- Connects a brush's hollow core to its drive stub, and lets a crew take the brush off sideways.
- Datum: the core's end; z runs toward the drive, mm.
- Core: hexagon 30 across flats, bore 23, opened to 24 for 35 from its end, with a 6 mm cross pin at z=-16.
- Brush segments, with a hexagon bore of 30.3, must slide off over this piece.
- A spring and washer push outward with up to 144 N; the washer's outer face is at z=4. Circlip DIN 471, 30x1.5.
- Drive stub: a half-round end from z=15.5 to 35, its flat on the axis, with two M6 threads 13 apart at z=21.5.
- Once released, the brush must move 7 toward the drive before it drops.
- Jam torque: 6.7 N m. Outdoor dust and rain; 600 a year.

Torque has to cross a joint that opens sideways, so the plug ends in a flat tongue that laps the stub's flat. Two M6 screws pass through 6.6 mm holes. The tongue is 9 mm thick and ends at z=27.5, and the round head ends at z=8. Both stand 7.5 mm clear of the stub, which gives the 7 mm of slide.

The head is 29.9 mm across, no wider than the core's flats, so segments pass over it once the circlip is off. Its groove, 28.6 mm across, starts at z=4 behind the washer.

Inside the core a shank 32 mm long, 0.04 mm under the 24 mm part of the bore, is bonded with retaining compound. The cross pin takes a jam on its own: 6.7 N m over 24 mm is 280 N at each side.

At these loads 6061-T6 is ample. The plug is turned from both ends, the tongue is milled, and a jig places the holes.

The part in FreeCAD (millimetres):

```python
"""Drive plug. The core's end, z=0 in the brief, is at z=-50 here; z runs toward the drive in both."""

import FreeCAD as App
import Part
from FreeCAD import Vector

SPAN = 2000  # length of the machine's beam; two brushes hang end to end under it
GLUE_PLAY = 0.04
SEGMENT_L = 93
SEGMENTS = 10
BRUSH_GAP = 20
CORE_AF = 30
PLUG_D = 24
PLUG_L = 32
STACK_L, STACK_ROOM = SEGMENTS * SEGMENT_L, 10  # the core is longer by what nylon grows in sun and damp
CORE_L = STACK_L + STACK_ROOM
CORE_TO = BRUSH_GAP / 2 + CORE_L - SPAN / 2
SPRING_FITTED = 13
STACK_WASHER, STACK_WASHER_T = CORE_TO - STACK_ROOM + SPRING_FITTED, 1
STACK_CLIP, STACK_GROOVE, CLIP_T = STACK_WASHER + STACK_WASHER_T, 28.6, 1.5  # circlip DIN 471 30
COLLAR_TO = STACK_CLIP + 4
PIN_D = 6
PIN_IN = 16
LAP_TO = -15
LAP_SLIDE = 7.5
TONGUE_T = 9
STUB_FROM, TONGUE_TO = COLLAR_TO + LAP_SLIDE, LAP_TO - LAP_SLIDE
LAP_HOLES = [(a * 6.5, (STUB_FROM + TONGUE_TO) / 2) for a in (-1, 1)]
CLEAR = {3: 3.4, 4: 4.5, 5: 5.5, 6: 6.6}


def half_section(rows):
    """Corners (radius, 0, z) of a turned piece from rows (diameter, z) or (diameter, z, chamfer)."""
    points = []
    for k, (d, z, *chamfer) in enumerate(rows):
        here = Vector(d / 2, 0, z)
        if chamfer:
            for other in (rows[k - 1], rows[(k + 1) % len(rows)]):
                along = Vector(other[0] / 2, 0, other[1]) - here
                along.normalize()
                points.append(here + along * chamfer[0])
        else:
            points.append(here)
    return points


def turned(rows):
    points = half_section(rows)
    section = Part.Face(Part.makePolygon(points + points[:1]))
    return section.revolve(Vector(0, 0, 0), Vector(0, 0, 1), 360)


def drilled(shape, places, toward, d):
    """The shape with holes right through it, along toward."""
    holes = [Part.makeCylinder(d / 2, 2 * CORE_AF, at - toward * CORE_AF, toward) for at in places]
    return shape.cut(holes)


PLUG = PLUG_D - GLUE_PLAY
COLLAR, STACK_GROOVE_TO = CORE_AF - 0.1, STACK_CLIP + CLIP_T + 0.1
DRIVE_PLUG = [(0, CORE_TO - PLUG_L), (PLUG, CORE_TO - PLUG_L, 1), (PLUG, CORE_TO), (COLLAR, CORE_TO, 0.3), (COLLAR, STACK_CLIP), (STACK_GROOVE, STACK_CLIP),
              (STACK_GROOVE, STACK_GROOVE_TO), (COLLAR, STACK_GROOVE_TO), (COLLAR, TONGUE_TO, 0.5), (0, TONGUE_TO)]

plug = turned(DRIVE_PLUG)
for x in (-CORE_AF, TONGUE_T):
    plug = plug.cut(Part.makeBox(CORE_AF, 2 * CORE_AF, CORE_AF, Vector(x, -CORE_AF, COLLAR_TO)))
plug = drilled(plug, [Vector(0, y, z) for y, z in LAP_HOLES], Vector(1, 0, 0), CLEAR[6])
plug = drilled(plug, [Vector(0, 0, CORE_TO - PIN_IN)], Vector(0, 1, 0), PIN_D)

result = plug
Part.show(result)
```
